At the back of a stepper motor this part centres the rear bearing on the stator, where the air gap is only 0.09 mm, and carries the encoder and the rear cover; 6,000 a year. Measured back from the stator (57.2 mm square, bore 35 mm) come a sliding bearing 22 x 7 mm from -0.6 mm under 37 N, a shim and a 60 N spring that need 2 mm behind it, a winding header 12.4 x 5 mm from 6.4 to 13.4 mm, centred 22.2 mm above the axis, and eight-sided coil ends, 25.5 mm to their flats, with pins up to 7.3 mm. The encoder's 15.9 mm pilot, its M3 screws 21.5 mm to either side and an M3 earth screw at (13, 18.5) mm meet the back at 14 mm, the cover's rim, 54 mm across inside, meets it at 13 mm, and M3 tie and cover screws come in at (-16, 25.4) and (16, 25.4) mm and their quarter turns. Places are seen from behind, x to the right and y up from the axis.

Everything here hangs on one axis: stator, bearing and encoder. A 34.98 mm spigot enters the stator, a 22.01 mm seat lets the bearing slide, and a 16 mm bore centres the encoder. These, the end faces and the cover's step are turned on an A380 die casting.

The seat's floor lies 8.4 mm behind the stator, which gives bearing, shim and spring exactly their length. The spring rests on the ring between 16 and 22 mm.

A pocket 11 mm deep clears coils and pins and leaves a 3 mm back wall. Bosses 2.5 mm high stand inside that wall and give the encoder's screws and the earth screw 5.5 mm of thread. They still clear the pins by 1.2 mm. A groove inside and a ring recess in the back keep the metal round the bearing from becoming one thick lump.

A notch through the back and top lets the winding plug in. A round step, 53.7 mm across and 1 mm high, places the cover.

CAD program (build123d, mm):

```python
"""Rear bell. The stator's end is z = 0 and the back lies at -z, so x runs against the brief's: to the left as seen from behind.
MOTOR_END, STACK_START, STACK_END, REAR_BEARING, SEAT_FLOOR, REGISTER_END and the notch's start are measured back from the motor's front flange face."""

import math
from build123d import *

FRAME = 57.2
HALF = FRAME / 2
GROOVE_AT = 19
GROOVE_R = 4.5
GROOVE_BEAD = 2.5
MOTOR_END = 56.3
TIE_AT = (-16, 25.4)
SHEET = 0.5
STATOR_SHEETS = 66
STACK_START = 10.3
STACK = STATOR_SHEETS * SHEET
STACK_END = STACK_START + STACK
POLES = 8
BEARING_D = 22
BEARING_W = 7
BEARING_SEAT = 22.01
REAR_BEARING = STACK_END - 0.6
SHIM_T = 0.2  # chosen to suit the stator's length
WAVE_H = 1.8
SEAT_FLOOR = REAR_BEARING + BEARING_W + SHIM_T + WAVE_H
STOCK = 0.5
CAST_DRAFT = 1
CORE_DRAFT = 2
CAST_R = 0.8
BELL_WALL = 3
POCKET_AT = 26.3
POCKET_R = 3
BOSS_R = 13.3
RING_R = 15.7
HUB_GROOVE = 7
SPIGOT_D = 34.98
SPIGOT_H = 1
SPIGOT_RELIEF = 0.3
LEAD_IN = 0.3
REGISTER_D = 53.7
REGISTER_END = MOTOR_END + 1
REAR_BORE = 16
REAR_RELIEF = (10.8, 15.4, 3.5)
LEAD_NOTCH = (6.9, 19.2, 49)  # half its width, its floor and its start
BELL_BOSS_D = 6.4
BELL_BOSS_H = 2.5
EARTH_AT = (13, 18.5)
ENCODER_EARS = [(-21.5, 0), (21.5, 0)]


def turned(point, angle):
    """The point (x, y), turned about the origin."""
    c, s = math.cos(math.radians(angle)), math.sin(math.radians(angle))
    return (point[0] * c - point[1] * s, point[0] * s + point[1] * c)


def slope(angle):
    return math.tan(math.radians(angle))


TIE_POINTS = [turned(TIE_AT, 90 * k) for k in range(4)]
COVER_POINTS = [(-x, y) for x, y in TIE_POINTS]


def drafted(sketch, start, end, angle, radius=0):
    """The sketch laid at z = start and drawn to z = end, narrowing by the draft angle; the radius rounds that end."""
    way = (0, 0, math.copysign(1, end - start))
    with BuildPart() as part:
        extrude(sketch, abs(end - start), dir=way)
        draft(part.faces() - part.faces().filter_by(Plane.XY), Plane(origin=(0, 0, 0), z_dir=way), angle)
        if radius:
            fillet(part.edges().group_by(Axis((0, 0, 0), way))[-1], radius)
    return part.part.moved(Location((0, 0, start)))


def outline(points, plane=Plane.XY):
    """A closed outline through (u, v) or (u, v, corner radius)."""
    with BuildSketch(plane) as sketch:
        with BuildLine():
            Polyline([p[:2] for p in points], close=True)
        make_face()
        for u, v, radius in (p for p in points if len(p) > 2):
            fillet(sketch.vertices().sort_by_distance((u, v, 0))[0], radius)
    return sketch.sketch


def rectangle(u0, u1, v0, v1, radius=0):
    corners = [(u0, v0), (u1, v0), (u1, v1), (u0, v1)]
    return outline([(*c, radius) if radius else c for c in corners])


def disc(d, at=(0, 0)):
    with BuildSketch() as sketch:
        with Locations(at):
            Circle(d / 2)
    return sketch.sketch


def body_corners(inset=0):
    """The motor's section, with a rounded groove at each corner."""
    half, groove = HALF - inset, GROOVE_AT - inset
    quarter = [(half, groove, GROOVE_BEAD - inset), (groove, groove, GROOVE_R + inset), (groove, half, GROOVE_BEAD - inset)]
    return [(*turned(p, 90 * k), p[2]) for k in range(4) for p in quarter]


def octagon(flat, radius=0):
    corners = [turned((flat, flat * slope(180 / POLES)), 360 / POLES * k) for k in range(POLES)]
    return outline([(*c, radius) if radius else c for c in corners])


def bell_hub(depth):
    """Half section of a bell's bearing boss and spigot ring as cast, from the seat face (z = 0) down into a pocket of that depth."""
    lean, top = slope(CORE_DRAFT), SPIGOT_H + STOCK
    ring, floor = SPIGOT_D / 2 + STOCK, top - HUB_GROOVE
    return [(0, top), (BOSS_R, top), (BOSS_R + HUB_GROOVE * lean, floor, CAST_R), (RING_R - HUB_GROOVE * lean, floor, CAST_R), (RING_R, top), (ring, top),
            (ring + (top + depth) * lean, -depth, CAST_R), (ring + 2 * CAST_R + 1, -depth), (ring + 2 * CAST_R + 1, -depth - 1), (0, -depth - 1)]


def bell_pocket(depth):
    """The room for the end turns, round the hub, from the seat face (z = 0) down."""
    return drafted(octagon(POCKET_AT, POCKET_R), STOCK, -depth, CORE_DRAFT, CAST_R)


def spigot_cut():
    """Half section of what the lathe takes off a bell's inner side, with the seat face at z = 0."""
    r, out = SPIGOT_D / 2, FRAME
    return [(0, 3), (0, SPIGOT_H), (r - LEAD_IN, SPIGOT_H), (r, SPIGOT_H - LEAD_IN), (r, -SPIGOT_RELIEF), (r + 2, -SPIGOT_RELIEF), (r + 2, 0), (out, 0), (out, 3)]


def rear_bell_casting():
    """Its seat face is z = 0 and looks toward +z; the back lies at -z."""
    length, back = MOTOR_END - STACK_END, STACK_END - REGISTER_END
    depth, floor, lean = -back - BELL_WALL, STACK_END - SEAT_FLOOR + STOCK, slope(CORE_DRAFT)
    seat, bore, (near, far, deep) = BEARING_D / 2 - STOCK, REAR_BORE / 2 - STOCK, REAR_RELIEF
    with BuildPart() as bell:
        add(drafted(outline(body_corners()), STOCK, -length - STOCK, CAST_DRAFT))
        add(drafted(disc(REGISTER_D + 2 * STOCK), -length - STOCK, back - STOCK, CORE_DRAFT))
        add(bell_pocket(depth), mode=Mode.SUBTRACT)
        revolve(outline(bell_hub(depth), Plane.XZ), Axis.Z)
        for x, y in [*ENCODER_EARS, EARTH_AT]:
            add(drafted(disc(BELL_BOSS_D, (-x, y)), -depth - 1, -depth + BELL_BOSS_H, CORE_DRAFT))
        revolve(outline([(0, 2), (seat + 0.1, 2), (seat + 0.1 - (2 - floor) * lean, floor), (bore, floor), (bore + 0.25, back - STOCK), (0, back - STOCK)], Plane.XZ), Axis.Z, mode=Mode.SUBTRACT)
        revolve(outline([(near, back - STOCK), (near + 0.3, back + deep, CAST_R), (far - 0.3, back + deep, CAST_R), (far, back - STOCK)], Plane.XZ), Axis.Z, mode=Mode.SUBTRACT)
        add(lead_notch(), mode=Mode.SUBTRACT)
    return bell.part


def lead_notch():
    """The way for the winding plug through the rear bell's back and top."""
    half, low, start = LEAD_NOTCH
    return drafted(rectangle(-half - 0.3, half + 0.3, low - 0.3, HALF + 3, 1.5), STACK_END - REGISTER_END - STOCK, STACK_END - start, CORE_DRAFT, CAST_R)


length, back, floor = MOTOR_END - STACK_END, STACK_END - REGISTER_END, STACK_END - SEAT_FLOOR
seat, bore, register = BEARING_SEAT / 2, REAR_BORE / 2, REGISTER_D / 2
with BuildPart() as bell:
    add(rear_bell_casting())
    revolve(outline(spigot_cut(), Plane.XZ), Axis.Z, mode=Mode.SUBTRACT)
    # Bearing seat, and the bore that centres the encoder
    revolve(outline([(0, SPIGOT_H), (seat + LEAD_IN, SPIGOT_H), (seat, SPIGOT_H - LEAD_IN), (seat, floor), (bore, floor), (bore, back + LEAD_IN), (bore + LEAD_IN, back), (0, back)], Plane.XZ),
            Axis.Z, mode=Mode.SUBTRACT)
    # Register for the rear cover
    revolve(outline([(0, back), (register - LEAD_IN, back), (register, back + LEAD_IN), (register, -length), (FRAME, -length), (FRAME, back - 2), (0, back - 2)], Plane.XZ), Axis.Z, mode=Mode.SUBTRACT)
    # M3 threads: tie screws from the front; cover, encoder and earth screws from the back
    with Locations([(-x, y) for x, y in [*TIE_POINTS, *COVER_POINTS, *ENCODER_EARS, EARTH_AT]]):
        Hole(1.5)

result = bell.part
```
